A clamp gripper hangs below a robot's tool flange. This part joins its fixed jaw and its cylinder shelf to the flange. Origin: the middle of the flange's face, z positive towards the robot.

- Flange: six M10 threads on a 125 mm circle, the first on +x; a recess 80 mm wide and 8 mm deep; a 10 mm dowel hole at (0, -62.5).
- Shelf: a flat face at z = -32 with three M8 threads at x = -58, -20 and 18, y = 84.
- Fixed jaw: a flat face at z = -440 with four M8 threads at x = 18 and 42, y = -15 and 11.
- The jaws clamp with 960 N along z, at x = 70, y = 180. Parts weigh up to 25 kg and are held in any attitude.
- Two 6 mm air hoses must be clipped down its -x side.
- The part counts against the robot's payload.
- 1,500 a year.

The clamping force runs 182 mm beside the jaw's screws in y, so it bends the part with 960 N x 0.182 m = 175 N m. It also runs 40 mm beside them in x, which adds 960 N x 0.04 m = 38 N m that way. A closed hollow column resists that with little mass. I cast it in A356 on one core, together with its top plate.

The plate is 32 mm thick, which sets the shelf's face, and has a 5 mm pilot for the flange's recess. The shelf lies on a pad, which is cast with 3 mm of stock and milled at z = -32, from x = -77 to 35 and from y = 67 to 101. Left as cast, 0.3 mm of unevenness across the 33 mm that the shelf bears on would lean the cylinders by half a degree. Behind y = 64 the plate is cast 1 mm thinner, so that the shelf touches only the pad. The rib stands 6 mm beside the pad, so a 10 mm cutter mills it from behind, with its flank. The column tapers from 108 x 80 mm at the plate to 58 x 60 mm at the foot, with 8 mm walls. Just above the solid foot its section modulus is about 26,700 mm3 either way, so clamping bends it with up to (175 + 38) N m / 26,700 mm3 = 8 MPa, at a corner. The foot is 30 mm thick for the M8 threads. A rib stiffens the shelf's side.

Five screws are used, as the sixth would lie under the column. The root is scalloped round the heads of the others. A 40 mm mouth on top and a window in front support the core. Two M5 threads take the hose clips.

The model, in CadQuery:

```python
"""Gripper bracket."""

import math
import cadquery as cq

STOCK = 3  # left on cast faces that are machined
DRAFT = 1.5
FILLET = 10
LEAD_IN = 0.8
MILLED_PLAY = 0.12
DRILL_POINT = 0.3  # of the diameter
WELL = (15, 6)
PITCH = {5: 0.8, 8: 1.25}
CLEAR = {10: 11}
SINK = {10: 18}
CLIP_REACH, CLIP_SCREW = 14, (5, 10)  # from the bundle's middle to its screw

DOWEL_LENGTH = 24
FLANGE_RECESS = 80
FLANGE_CIRCLE = 125
FLANGE_DOWEL = 10
BRACKET_PLATE, BRACKET_PLATE_Y, BRACKET_PLATE_THICKNESS, BRACKET_PILOT = (162, 190, 14), 9, 32, 5
COLUMN_ROWS = [(-20, 22, 0, 108, 80), (-120, 26, -2, 90, 72), (-440, 30, -2, 58, 60)]  # z, x, y, width, depth
COLUMN_WALL, COLUMN_FLOOR, COLUMN_MOUTH, COLUMN_WINDOW, COLUMN_WINDOW_Z = 8, -410, 40, (36, 60, 5), -215
COLUMN_COVE = [(-30, 17, -4, 122, 122), (-42, 21, -2, 110, 100), (-60, 23, -1, 103, 85), (-90, 25, -1, 94, 73)]  # under the plate; it is scalloped round the screws
BRACKET_RIB = [(-20, 53, 59, 24, 78), (-400, 53, 23, 6, 10)]  # rows as for the column
BRACKET_SCREWS = [
    (FLANGE_CIRCLE / 2 * math.cos(math.radians(angle)), FLANGE_CIRCLE / 2 * math.sin(math.radians(angle)))
    for angle in (60, 120, 180, 240, 300)
]
SHELF_SCREWS = [(x, 0) for x in (-58, -20, 18)]
SHELF_PAD, SHELF_PAD_SPOT = (112, 34, 8), (-21, 84)  # milled for the cylinder shelf: length, width, corner
SHELF_STEP = (64, 1)  # behind this y the plate is cast so much thinner, and the pad stands out of it


def facing_down(x, y, z):
    return cq.Workplane(cq.Plane(origin=(x, y, z), xDir=(1, 0, 0), normal=(0, 0, -1)))


def on_column(z):
    """The place of a clip on the column's right face, near its front edge; its foot points back, so that its screw stands on the flat."""
    high, low = (cq.Vector(x - width / 2, y - 12, height) for height, x, y, width, _ in COLUMN_ROWS[-2:])
    up = (high - low + cq.Vector(0, 0, STOCK)).normalized()  # the column is cast longer by its foot's stock
    spot = high + up * ((z - high.z) / up.z)
    return cq.Workplane(cq.Plane(origin=spot, xDir=(0, 1, 0), normal=up.cross(cq.Vector(0, 1, 0))))


def rounded(width, length, corner):
    return cq.Sketch().rect(width, length).vertices().fillet(corner)


def column(rows, wall=0):
    sections = [
        rounded(width - 2 * wall, depth - 2 * wall, min(FILLET - wall / 2, width / 3)).moved(cq.Location((x, y, z)))
        for z, x, y, width, depth in rows
    ]
    return cq.Workplane("XY").placeSketch(*sections).loft(ruled=True)


def holes(spots, d, depth, tap=False):
    """Holes that enter at the points of a workplane, whose normal points out of the metal."""
    drill, drilled = d, depth
    if tap:
        drill, drilled = round(d - PITCH[d] + 0.01, 1), depth + 3 * PITCH[d]
    below = [(drill / 2, -drilled), (drill / 2, -depth)] if tap else []
    cutter = (
        cq.Workplane("XZ")
        .polyline([(0, -drilled - DRILL_POINT * drill), *below, (d / 2, -depth), (d / 2, 2), (0, 2)])
        .close()
        .revolve(360, (0, 0, 0), (0, 1, 0))
        .val()
    )
    return spots.eachpoint(lambda place: cutter.moved(place), True)


# plate, with its top milled
plate = (
    facing_down(0, BRACKET_PLATE_Y, STOCK)
    .placeSketch(rounded(*BRACKET_PLATE))
    .extrude(BRACKET_PLATE_THICKNESS + STOCK, taper=DRAFT)
    .faces("<Z")
    .edges()
    .fillet(3)
    .cut(cq.Workplane("XY", origin=(0, BRACKET_PLATE_Y, 0)).box(200, 220, 10, centered=(True, True, False)))
    .cut(
        cq.Workplane("XY", origin=(0, SHELF_STEP[0], SHELF_STEP[1] - BRACKET_PLATE_THICKNESS - STOCK))
        .box(200, 100, STOCK, centered=(True, False, False))
    )
)
shelf_pad = (
    facing_down(*SHELF_PAD_SPOT, 2 - BRACKET_PLATE_THICKNESS)
    .placeSketch(rounded(*SHELF_PAD))
    .extrude(2, taper=DRAFT)
)
pilot = (
    cq.Workplane("XY")
    .circle((FLANGE_RECESS - MILLED_PLAY) / 2)
    .extrude(BRACKET_PILOT)
    .faces(">Z")
    .edges()
    .chamfer(LEAD_IN)
)

# cove, scalloped round the screws
low = COLUMN_COVE[-1][0]
cove = column(COLUMN_COVE)
for screw in BRACKET_SCREWS:
    cove = cove.cut(
        cq.Workplane("XY", origin=(*screw, low))
        .circle((SINK[10] + 6) / 2)
        .extrude(2 * STOCK - BRACKET_PLATE_THICKNESS - low, taper=DRAFT)
    )

# column, with its foot milled
foot_z, foot_x, foot_y = COLUMN_ROWS[-1][:3]
post = column([*COLUMN_ROWS[:-1], (foot_z - STOCK, *COLUMN_ROWS[-1][1:])]).cut(
    facing_down(foot_x, foot_y, foot_z).rect(80, 80).extrude(STOCK + 1)
)

body = plate.union(shelf_pad).union(pilot).union(cove).union(post).union(column(BRACKET_RIB))

# the room inside the column, its mouth and its window
room = (
    column(COLUMN_ROWS, COLUMN_WALL)
    .cut(facing_down(foot_x, foot_y, COLUMN_FLOOR).rect(100, 100).extrude(50))
    .union(
        cq.Workplane("XY", origin=(0, 0, -BRACKET_PLATE_THICKNESS))
        .circle(COLUMN_MOUTH / 2)
        .extrude(BRACKET_PLATE_THICKNESS + BRACKET_PILOT + 2 * STOCK)
    )
    .union(
        cq.Workplane("XZ", origin=(COLUMN_ROWS[1][1], 0, COLUMN_WINDOW_Z))
        .placeSketch(rounded(*COLUMN_WINDOW))
        .extrude(COLUMN_ROWS[0][4] / 2)
    )
)
body = body.cut(room)

# cable clips
for z in (-200, -350):
    body = body.cut(holes(on_column(z).pushPoints([(CLIP_REACH, 0)]), *CLIP_SCREW, tap=True))

# flange screws, wells and dowel
flange_screws = cq.Workplane("XY").pushPoints(BRACKET_SCREWS)
body = body.cut(holes(flange_screws, CLEAR[10], BRACKET_PLATE_THICKNESS + 1))
body = body.cut(holes(flange_screws, *WELL))
body = body.cut(holes(cq.Workplane("XY").pushPoints([(0, -FLANGE_CIRCLE / 2)]), FLANGE_DOWEL, DOWEL_LENGTH / 2 + 1))

# shelf screws and jaw screws
shelf_screws = facing_down(0, SHELF_PAD_SPOT[1], -BRACKET_PLATE_THICKNESS).pushPoints(SHELF_SCREWS)
body = body.cut(holes(shelf_screws, 8, 19, tap=True))
jaw_screws = facing_down(foot_x, foot_y, foot_z).rarray(24, 26, 2, 2)
body = body.cut(holes(jaw_screws, 8, 19, tap=True))

result = body
```
